Twelve M4 screws of class 12.9, evenly spaced on a 58 mm circle, clamp a cast aluminium wall to the output of a robot's shoulder drive. The joint must pass 208 N m in an emergency stop by friction alone, so each screw is tightened to 6 kN. The heads are 7 mm across, the holes in the casting 4.5 mm, and the casting yields at roughly 200 MPa. Design what goes between heads and casting so that the preload lasts. It lies at the bottom of a round pocket 70 mm across and 7.5 mm deep, with a 24 mm cable sleeve in the centre; the pocket faces sideways during assembly, above an open cable way. One is needed in each of 200 arms a year.

First, the heads alone. A 7 mm head over a 4.5 mm hole bears on 22.6 mm², and 6 kN makes 265 MPa. The aluminium would yield and the preload would fade.

A hard plate 1.52 mm thick spreads the force at about 45 degrees to a circle 10 mm across. The area grows to 63 mm² and the pressure drops to 95 MPa, half of what the casting bears. The plate must be hard itself, so I use 301 spring strip.

Twelve loose washers would not stay put in a pocket that faces sideways, and one could drop into the cable way. A single ring with twelve 4.5 mm holes goes in at once. It is 48 mm inside and 68 mm outside: 10 mm wide, as the spread needs, and clear of pocket wall and sleeve.

At 6 kN and a friction of 0.12, the screws hold 12 x 6,000 x 0.12 x 0.029 = 250 N m. The flat ring is laser-cut; 200 a year do not justify a stamping tool.

The model, in build123d:

```python
"""Shoulder screw ring."""

import math
from types import SimpleNamespace as Sizes
from build123d import *

CLEARANCE = {3: 3.4, 4: 4.5}


def polar(radius, angle):
    return (radius * math.cos(math.radians(angle)), radius * math.sin(math.radians(angle)))


def circle_of(pcd, count, start=0):
    return [polar(pcd / 2, start + 360 * k / count) for k in range(count)]


LARGE = Sizes(
    name="Large", size=20, kind="hat", d=90, rim=19, pcd=84, screws=12, screw_length=30, dowel_length=28, own=(),
    body=19, body_d=90, out_d=70, out=29, out_pcd=62, out_screw=3, out_length=12, boss=0, screw_ring=0, o_ring=53, cam_d=48, cam=(12, 22),
    shaft_seal=(22, 28, 4), motor_seal=(28, 37, 4), flange=5, can_d=75, can_floor=-29, can_back=-38.5, plate_d=71, plate_t=4, hub_d=52, puller_pcd=62,
    stator_d=68, gap_d=42, stator=(-26, -6), amps=1.6, rotor_seat=28, bearing=(25, 37, 7), race_d=28.8, lip_d=33,
    shaft_d=24, shaft_bore=20, ring_seat=23, brake_d=56, brake_back=-52.5, stud=20, sleeve_d=18, sleeve_bore=15, sleeve_head=24, sleeve_flange=31,
    groove=6, buffer=14.5, lug_angle=-30, lug_arc=25, lug_screws=(-17, 17), lug_screw=12, lug_pins=(-8.5, 8.5), lug_dowel=(4, 12))
SMALL = Sizes(
    name="Small", size=14, kind="hat", d=70, rim=16, pcd=64, screws=8, screw_length=25, dowel_length=24, own=(),
    body=16, body_d=70, out_d=50, out=24, out_pcd=44, out_screw=3, out_length=12, boss=0, screw_ring=0, o_ring=37.5, cam_d=34, cam=(10, 18),
    shaft_seal=(15, 21, 3), motor_seal=(20, 26, 4), flange=4, can_d=56, can_floor=-24, can_back=-31.5, plate_d=53, plate_t=3, hub_d=38, puller_pcd=45,
    stator_d=50, gap_d=30, stator=(-21, -5), amps=0.8, rotor_seat=19.5, bearing=(17, 26, 5), race_d=20.2, lip_d=23,
    shaft_d=16, shaft_bore=13, ring_seat=15, brake_d=50, brake_back=-43.5, stud=18, sleeve_d=12, sleeve_bore=10, sleeve_head=18, sleeve_flange=24,
    groove=6, buffer=6, lug_angle=-22.5, lug_arc=16, lug_screws=(0,), lug_screw=12, lug_pins=(-10.5, 10.5), lug_dowel=(3, 10))
LARGE.frame, SMALL.frame = LARGE, SMALL
GEARING = ("motor housing", "bearing plate", "motor shaft", "cable sleeve", "flexspline", "wave generator", "circular spline", "reducer screw", "dowel")
FIXINGS = ("output screw", "screw ring", "stop lug", "lug screw")
SHOULDER = Sizes(**vars(LARGE) | dict(
    name="Shoulder", size=25, kind="cup", d=95, pcd=89, rim=18, screw_length=35, dowel_length=32, flange=11, hub_d=66, puller_pcd=55, cam_d=61,
    body=44.5, body_d=82, out_d=66, out=47, out_pcd=58, out_screw=4, out_length=14, screw_ring=10, o_ring=48, groove=20, buffer=20, lug_screw=25,
    own=(*GEARING, *FIXINGS, "output O-ring", "rim O-ring", "rotary seal", "stop buffer")))
ELBOW_DRIVE = Sizes(**vars(LARGE) | dict(name="Elbow", out_length=20, boss=7, screw_ring=8, groove=15, lug_screw=20, own=FIXINGS))
ROLL = Sizes(**vars(SMALL) | dict(
    name="Roll", size=20, kind="flat cup", rim=25, screw_length=35, dowel_length=32, hub_d=51, cam_d=48, cam=(4.5, 11), body=25, out=31, groove=0,
    stator=(-32.5, -10.5), amps=1.3, can_floor=-35.5, can_back=-43, brake_back=-55, own=(*GEARING, "stator", "rotor", "output screw")))
HEAD_ROOM = 4
PILOT_DEPTH = 2
BULKHEAD, SCREW_RING_T = 6, 1.52
LUG_PLAY = 0.5
BOARD_T = 1.6
STANDOFF = 7
ENCODER_LIP = 1.2
ENCODER_GAP = 1.3
for drive in (LARGE, SMALL, SHOULDER, ELBOW_DRIVE, ROLL):
    crowded = drive.frame is SMALL  # there the output's dowel takes a screw's place
    drive.spots = circle_of(drive.pcd, drive.screws)
    drive.dowel_angle = 180 / drive.screws
    drive.dowel = [polar(drive.pcd / 2, drive.dowel_angle)]
    drive.out_spots = circle_of(drive.out_pcd, drive.screws, 180)[crowded:]
    drive.out_pin = circle_of(drive.out_pcd, 1, 180 if crowded else 180 + drive.dowel_angle)
    drive.floor = drive.rim + HEAD_ROOM
    drive.shelf = drive.out - PILOT_DEPTH if drive.body > drive.rim else drive.floor
    drive.back = drive.out + BULKHEAD
    drive.screw_seat = drive.back + drive.boss
    drive.pocket_d = drive.out_pcd + 3 * drive.out_screw
    drive.well_d = drive.out_pcd - 3 * drive.out_screw
    drive.board = drive.brake_back - STANDOFF - BOARD_T
    drive.ring_face = drive.brake_back - STANDOFF + ENCODER_GAP
    drive.tail = drive.ring_face + ENCODER_LIP
    drive.sleeve_end = drive.board - 1
    drive.plate_top = drive.cam[0] - 0.5
    drive.snap = drive.plate_top - drive.motor_seal[2] - 2
    drive.bearings = (drive.can_floor - drive.bearing[2], drive.snap - drive.bearing[2])
    drive.lug_r, drive.groove_r = drive.pcd / 2, drive.pcd / 2 - LUG_PLAY
    drive.lug_height = HEAD_ROOM + drive.groove - LUG_PLAY
    drive.lug_spots, drive.pin_spots = ([polar(drive.lug_r, angle) for angle in angles] for angles in (drive.lug_screws, drive.lug_pins))
    drive.case, drive.output = ("flexspline", "circular spline")[::1 if drive.kind == "hat" else -1]
d = SHOULDER

with BuildPart() as washer:
    with BuildSketch():
        Circle((d.out_pcd + d.screw_ring) / 2)
        Circle((d.out_pcd - d.screw_ring) / 2, mode=Mode.SUBTRACT)
        with Locations(*d.out_spots):
            Circle(CLEARANCE[d.out_screw] / 2, mode=Mode.SUBTRACT)
    extrude(amount=SCREW_RING_T)

result = washer.part
```
